This is the pressure hull of a drifting water-main robot. z runs along its axis from the middle. It keeps an electronics tray dry, 57.4 mm across and 79.4 long.

A cap enters each end. Its 62.9 mm spigot starts at z = ±40, edge broken 0.5, with two 58 × 2.5 O-rings in 59 mm grooves at 44 and 51, each 3.3 wide. Its 64.8 mm head runs from about ±67 to ±77. At 16 bar the water drives each cap inward with 5.0 kN; proof is 24 bar.

A 3.6 mm round-ended key on each end frame reaches in to ±72.7, at radius 32.7 to 35.5. Both keys line up with an M5 × 6 sealing screw at z = 30, head 9.5 mm.

Struts limit the radius to 38.8 mm. Water must pass between the tube's ends and 81 mm rings that start at ±68.5. The robot floats neutral, with only 21 g of ballast to give up. Drinking water, 2 to 40 °C. 40 a year.

Weight picks the material. The tube holds 0.19 litres of plastic, and in PPSU it would be 45 g heavier than in ABS, more than the ballast can return. Pressure-pipe ABS suits drinking water and turns well.

The 58 mm bore opens to 63 mm at z = ±40, which leaves a shoulder for each cap. After the edge breaks 275 mm² touch, so 5.0 kN gives 18 MPa. The mouth is 65 mm, so the O-rings, 64 mm over their grooves, enter freely before a 15° lead squeezes them.

The waist is 68 mm outside, a 5 mm wall with 11.7 MPa of hoop stress at 16 bar. Towards the seats the outside swells to 76 mm and keeps at least 5.3 mm of wall round the larger bore. From z = ±70 it tapers to 69 mm and opens the water's way.

A 10 mm spot face gives the sealing screw a flat seat and 5.6 mm of thread. Two 4 mm keyways are milled in line with it.

CAD program (build123d, mm):

```python
"""Core tube."""

import math
from build123d import *

LEAD_IN = 0.5
M5 = 5
WAIST_R = 34
BULB_R = 38
BULB_AT = 64
FLARE_R = 36
FLARE_AT = 32
CORE_BORE_R, DRY_END = 29, 40
TAPER_AT, TUBE_END, TUBE_END_R = 70, 76.5, 34.5  # under the end frame's ring, for the water's way; the end frame seats on the cap alone
SEAT_R, MOUTH_R, MOUTH_AT, SEAT_LEAD = 31.5, 32.5, 66, 15  # 63 H8
VENT_AT = 30
VENT_SEAT_R = 34.6
VENT_SEAT_D = 10
KEY_W = 4
KEY_AT = 74.5


def tan(degrees):
    return math.tan(math.radians(degrees))


def polar(r, degrees):
    return r * math.cos(math.radians(degrees)), r * math.sin(math.radians(degrees))


def half_section(*points):
    """The face to revolve, through (r, z); a third number is the radius of an arc to that point, positive clockwise."""
    with BuildSketch(Plane.XZ) as sketch:
        with BuildLine():
            for a, b in zip(points, points[1:] + points[:1]):
                RadiusArc(a[:2], b[:2], b[2]) if len(b) > 2 else Line(a[:2], b)
        make_face()
    return sketch.sketch


def rims(part, *places):
    """The round edges at these (r, z)."""
    return [e for e in part.edges().filter_by(GeomType.CIRCLE)
            if any(abs(e.radius - r) < 0.01 and (e.arc_center - Vector(0, 0, z)).length < 0.01 for r, z in places)]


def radial(angle, r, z):
    """A plane at that radius and height which looks outward."""
    return Plane(origin=(*polar(r, angle), z), x_dir=(0, 0, 1), z_dir=(*polar(1, angle), 0))


lead = (MOUTH_R - SEAT_R) / tan(SEAT_LEAD)
flare = Vector(FLARE_R - WAIST_R, FLARE_AT)
waist_arc = flare.length ** 2 / (2 * flare.X)
bulb = Vector(BULB_R - FLARE_R, BULB_AT - FLARE_AT)
bulb_arc = bulb.length ** 2 / (2 * bulb.X)
end = [(BULB_R, TAPER_AT), (TUBE_END_R, TUBE_END), (MOUTH_R, TUBE_END), (MOUTH_R, MOUTH_AT), (SEAT_R, MOUTH_AT - lead), (SEAT_R, DRY_END), (CORE_BORE_R, DRY_END)]
with BuildPart() as part:
    revolve(half_section((BULB_R, -BULB_AT), (FLARE_R, -FLARE_AT, -bulb_arc), (FLARE_R, FLARE_AT, waist_arc), (BULB_R, BULB_AT, -bulb_arc),
                         *end, *[(r, -z) for r, z in end[::-1]]), Axis.Z)
    chamfer(rims(part, *[(r, way * z) for way in (1, -1) for r, z in ((MOUTH_R, TUBE_END), (CORE_BORE_R, DRY_END))]), LEAD_IN)
    # the sealing screw's hole and the keyways of the end frames
    with Locations(radial(0, BULB_R, VENT_AT)):
        CounterBoreHole(M5 / 2, VENT_SEAT_D / 2, BULB_R - VENT_SEAT_R, BULB_R - CORE_BORE_R + 1)
    with BuildSketch(radial(0, BULB_R, 0)), GridLocations(2 * TUBE_END, 0, 2, 1):
        SlotCenterToCenter(2 * (TUBE_END - KEY_AT), KEY_W)
    extrude(amount=SEAT_R - BULB_R, mode=Mode.SUBTRACT)

result = part.part
```
